- Front half of a toy robot's see-through chest; it shows a turning gear and holds both arms.
- Datum: x from the middle, z from the floor, depth forward from the joint with the rear half. The deck is at z 58.
- Inner frame: 27 wide and 10.5 deep at the deck, 20 by 8.5 at the neck. From z 116.2 up it is 25 by 11.5, and this shoulder keeps the chest down.
- Gear: 38.4 in diameter at z 79.3, reaching depth 17.3.
- Arm collars at z 96.3: 18 in diameter from x 21 to 30.7, then 13. The arms start at x 32.5.
- A click leaf under each collar, 28 long fore and aft, 5 wide, 1.2 thick: x 24, top at z 87.0.
- Head plate: z 111.8 to 114.6; its opening is 10.6 deep, 32.9 wide at the joint and 31.4 at the bottom.
- Screws 2.3 x 8 from behind at x ±22.4, z 75.5, ending at depth 5.9.
- Loads: 70 N down on the head; 1.8 N m on a collar.
- 200,000 a year.

The gear must be seen and the shell must take knocks, so it is clear ABS, injection moulded in a polished tool and parted on the joint plane. Walls are 1.3 mm, and about 8 mm stays free ahead of the gear's hub.

Each collar lies in half a socket that reaches x 32.2. The socket's end wall has an opening of 13.2 mm, so it traps the 18 mm collar, with 0.2 mm between them, once the rear half closes. The socket takes the 1.8 N m. I estimate 41 MPa there against a yield of 42, so it is the first thing to test.

Blocks inside have a slot for one end of each click leaf, with a funnelled mouth that lets the leaf bend. The neck has a groove from z 111.7 to 114.8 for the head's plate.

Two 4.6 mm bosses take the screws. They stand 0.8 mm past the joint to locate the rear half, and webs tie them to the wall. Raised ovals, ridges and a buckle decorate the front.

CAD program (CadQuery, mm):

```python
"""Torso front. Here y is the brief's z, up from the floor, and z is its depth, forward from the joint."""

from math import atan2, cos, degrees, hypot, radians, sin, sqrt, tan
import cadquery as cq

WALL = 1.3
DRAFT = 1
LOW_DRAFT = 0.6
SHUT_OFF = 4  # draft of a notch or slot in which cavity and core shut on each other
COVE = 0.65
THIN_COVE = 0.5
PLAY = 0.2  # running clearance and end float
FIT = 0.1  # between mouldings that only locate each other
LEAD_IN = 0.3
RELIEF = 0.5  # height of raised panels and ridges
WEB = 3.4
PILOT = 1.9
BOSS = 4.6
SPIGOT = 0.8  # a boss enters the well of the other half by so much
DECK_Z = 58
TORSO = [(0, 62.5), (12.5, 63.7), (21.5, 68), (27.7, 76.5), (30, 88), (29.5, 99), (26.5, 106), (19.5, 109), (10, 108.5), (0, 108)]
CHEST_MID, CHEST_DEPTH, CHEST_FULL = 90, 27.5, 2.9
WAIST_W, WAIST_DEPTH = 36, 17.5
NECK_W, NECK_DEPTH, NECK_GROOVE = 34, 11.8, (111.7, 114.8)
SHOULDER_Z, SOCKET_R, SOCKET_X = 96.3, 11, 32.2
OVAL_Z, OVALS = 91, [(13.5, 8.7, 28.6), (9, 5.5, 29.8)]  # half width, half height, how far forward
BUCKLE_W, BUCKLE_H, BUCKLE_Z = 28, 5.4, 61.8
CHEST_RIDGES = [((9, 97), (16.5, 104.5)), ((6, 84), (14, 69.5))]
GORGET_R, GORGET_Z = 6.5, 109
TORSO_SCREW = (22.4, 75.5)
COLLAR_R = 9
COLLAR_NECK = 13
RIDGE_W, BUCKLE_RIM, BUCKLE_OUT = 1.4, 1.1, 0.7
CLICK_X, CLICK_L, CLICK_W, CLICK_T, CLICK_SPAN, CLICK_FUNNEL = 24, 28, 5, 1.2, 24, 0.8
CLICK_Z = SHOULDER_Z - COLLAR_R - 0.3
CORE = [(27, 10.5, 2.5), (20, 8.5, 3)]  # width, depth and edge radius at foot and neck


def slope(height, draft):
    return abs(height) * tan(radians(draft))


def both_sides(point):
    return [(side * point[0], point[1]) for side in (1, -1)]


def whole(half):
    """A symmetric outline from its +x half."""
    return half + [(-x, y) for x, y in half[::-1] if x]


def outline(at, wide, high, level, r=0, turn=0):
    """A rectangle about the point at, with corners of radius r."""
    plane = cq.Workplane(origin=(at[0], at[1], level)).transformed(rotate=(0, 0, turn))
    if not r:
        return plane.rect(wide, high).val()
    x, y, k = wide / 2, high / 2, r * (1 - 1 / sqrt(2))
    return (
        plane.moveTo(-x, r - y)
        .threePointArc((k - x, k - y), (r - x, -y))
        .lineTo(x - r, -y)
        .threePointArc((x - k, k - y), (x, r - y))
        .lineTo(x, y - r)
        .threePointArc((x - k, y - k), (x - r, y))
        .lineTo(r - x, y)
        .threePointArc((k - x, y - k), (-x, y - r))
        .close()
        .val()
    )


def block(at, wide, high, root, tip, inset=0, r=0, edge=0, draft=LOW_DRAFT, turn=0):
    """A drafted block that has the outline at the level root and narrows toward tip; inset gives the room inside it."""
    tip -= inset
    ends = [
        outline(at, wide - 2 * inward, high - 2 * inward, level, r and r - inward, turn)
        for level, inward in ((root, inset), (tip, inset + slope(tip - root, draft)))
    ]
    body = cq.Workplane(obj=cq.Solid.makeLoft(ends, True))
    return body.edges(">Z").fillet(edge - inset) if edge else body


def strip(start, end, wide, root, tip, draft=LOW_DRAFT):
    """A block that runs from start to end."""
    dx, dy = end[0] - start[0], end[1] - start[1]
    middle = (start[0] + dx / 2, start[1] + dy / 2)
    return block(middle, hypot(dx, dy), wide, root, tip, draft=draft, turn=degrees(atan2(dy, dx)))


def pilot(at, start, end):
    """The drafted hole that a tapping screw cuts its thread in."""
    mouth = PILOT / 2
    profile = [(0, start), (mouth + LEAD_IN, start), (mouth, start + LEAD_IN), (mouth - slope(end - start, LOW_DRAFT), end), (0, end)]
    return cq.Workplane("XZ", origin=(at[0], at[1], 0)).polyline(profile).close().revolve(360, (0, 0, 0), (0, 1, 0))


def dome(half, middle, depth, fullness, inset=0):
    """A smooth half body on z = 0 that draws its outline in toward (0, middle); fullness 2 is an ellipse, 6 a soft box."""
    ring = [cq.Vector(x, y - middle, 0) for x, y in whole(half)]
    along = [(ring[(k + 1) % len(ring)] - ring[k - 1]).normalized() for k in range(len(ring))]
    ring = [point + cq.Vector(-way.y, way.x, 0) * inset for point, way in zip(ring, along)]
    sections = []
    for angle in map(radians, range(0, 85, 7)):
        reach = (cos(angle) ** fullness + sin(angle) ** fullness) ** (-1 / fullness)
        rise = reach * sin(angle)
        size = reach * cos(angle) * (1 - 0.02 * rise)  # with draft at the seam
        points = [point * size + cq.Vector(0, middle, rise * (depth - inset)) for point in ring]
        sections.append(cq.Wire.assembleEdges([cq.Edge.makeSpline(points, periodic=True)]))
    return cq.Workplane(obj=cq.Solid.makeLoft(sections))


def torso_body(inset=0):
    cove = THIN_COVE if inset else 0
    # shoulder sockets
    body = (
        cq.Workplane("YZ", origin=(-40, SHOULDER_Z, 0))
        .circle(SOCKET_R - inset)
        .extrude(80)
        .intersect(block((0, 95), 2 * SOCKET_X, 30, 0, 15, inset))
    )
    if cove:
        body = body.edges().filter(lambda e: e.Center().z > 1 and abs(e.Center().x) > 1).fillet(cove)
    body = body.union(dome(TORSO, CHEST_MID, CHEST_DEPTH, CHEST_FULL, inset))
    body = body.union(block((0, (DECK_Z + 85) / 2), WAIST_W, 85 - DECK_Z, 0, WAIST_DEPTH, inset, r=2, edge=2.5))
    if not inset:  # the inside corner between waist and chest
        body = body.edges().filter(lambda e: e.Center().z > 1 and 65.3 < e.Center().y < 70).fillet(COVE)
    top = NECK_GROOVE[1] + WALL
    body = body.union(
        block((0, (95 + top) / 2), NECK_W - 2 * WALL, top - 95, 0, NECK_DEPTH - WALL, inset, r=cove and WALL + COVE, edge=cove and WALL + cove)
    )
    for wide, high, out in OVALS:
        body = body.union(cq.Workplane(origin=(0, OVAL_Z, 20)).ellipse(wide - inset, high - inset).extrude(out - inset - 20))
        if cove:
            body = body.edges(">Z").fillet(cove)
    return body


def torso_ways():
    """Notches in the joint face for the core, at foot and neck, and for the collars."""
    ways = [
        cq.Workplane("YZ", origin=(side * 25, SHOULDER_Z, 0)).circle((COLLAR_NECK + PLAY) / 2).extrude(side * 15)
        for side in (1, -1)
    ]
    for (wide, deep, edge), y in zip(CORE, (DECK_Z, NECK_GROOVE[1] + WALL / 2)):
        flare = slope(deep, SHUT_OFF - DRAFT)
        core = block((0, y), wide + 2 * (FIT + flare), 2 * edge + 5, 0, deep + FIT, edge=edge, draft=SHUT_OFF)
        ways.append(core.intersect(cq.Workplane(origin=(0, y, 0)).rect(40, 2 * (WALL + LEAD_IN)).extrude(20)))
    return ways


screws = both_sides(TORSO_SCREW)
sockets, mouth = both_sides((CLICK_X, CLICK_Z - CLICK_T / 2)), CLICK_SPAN / 2 - CLICK_FUNNEL

# the room inside, less the posts that stand in it
cavity = torso_body(WALL)
for x, y in screws:
    cavity = cavity.cut(cq.Workplane(obj=cq.Solid.makeCone(BOSS / 2, BOSS / 2 + slope(30, LOW_DRAFT), 30, cq.Vector(x, y, 0))))
for at in sockets:
    cavity = cavity.cut(block(at, CLICK_W + 3, CLICK_T + 3, 30, mouth))
for x, y in screws:  # webs to the wall
    cavity = cavity.cut(strip((x, y), (1.25 * x, y - 3.5), WEB, 30, 0))

torso = torso_body()
for low, high in ((100, NECK_GROOVE[0]), (NECK_GROOVE[1], NECK_GROOVE[1] + WALL)):  # the head clamps the groove between these
    torso = torso.union(block((0, (low + high) / 2), NECK_W, high - low, 0, NECK_DEPTH))

# chest ridges and gorget
ridges = [cq.Workplane(origin=(0, GORGET_Z, 13)).circle(GORGET_R).circle(GORGET_R - 1).extrude(27)]
for start, end in CHEST_RIDGES:
    ridge = strip(start, end, RIDGE_W, 13, 40, draft=0)
    ridges += [ridge, ridge.mirror("YZ")]
relief = dome(TORSO, CHEST_MID, CHEST_DEPTH, CHEST_FULL, -RELIEF)
for ridge in ridges:
    torso = torso.union(relief.intersect(ridge))

buckle = (
    cq.Workplane(origin=(0, BUCKLE_Z, WAIST_DEPTH - 1))
    .slot2D(BUCKLE_W, BUCKLE_H)
    .slot2D(BUCKLE_W - 2 * BUCKLE_RIM, BUCKLE_H - 2 * BUCKLE_RIM)
    .extrude(1 + BUCKLE_OUT)
)
torso = torso.union(buckle).cut(cavity)
for way in torso_ways():
    torso = torso.cut(way)

for x, y in sockets:  # slot and funnel for the click spring
    wide, high = CLICK_W + PLAY, CLICK_T + FIT
    funnel = (
        cq.Workplane(origin=(x, y, mouth))
        .rect(wide + 2 * CLICK_FUNNEL, high + 2 * CLICK_FUNNEL)
        .workplane(offset=CLICK_FUNNEL)
        .rect(wide, high)
        .loft()
    )
    slot = cq.Workplane(origin=(x, y, mouth)).rect(wide, high).extrude(CLICK_L / 2 + PLAY - mouth)
    torso = torso.cut(funnel).cut(slot)

torso = torso.union(cq.Workplane(origin=(0, 0, -SPIGOT)).pushPoints(screws).circle(BOSS / 2).extrude(SPIGOT))
for at in screws:
    torso = torso.cut(pilot(at, -SPIGOT, 13))

result = torso
```
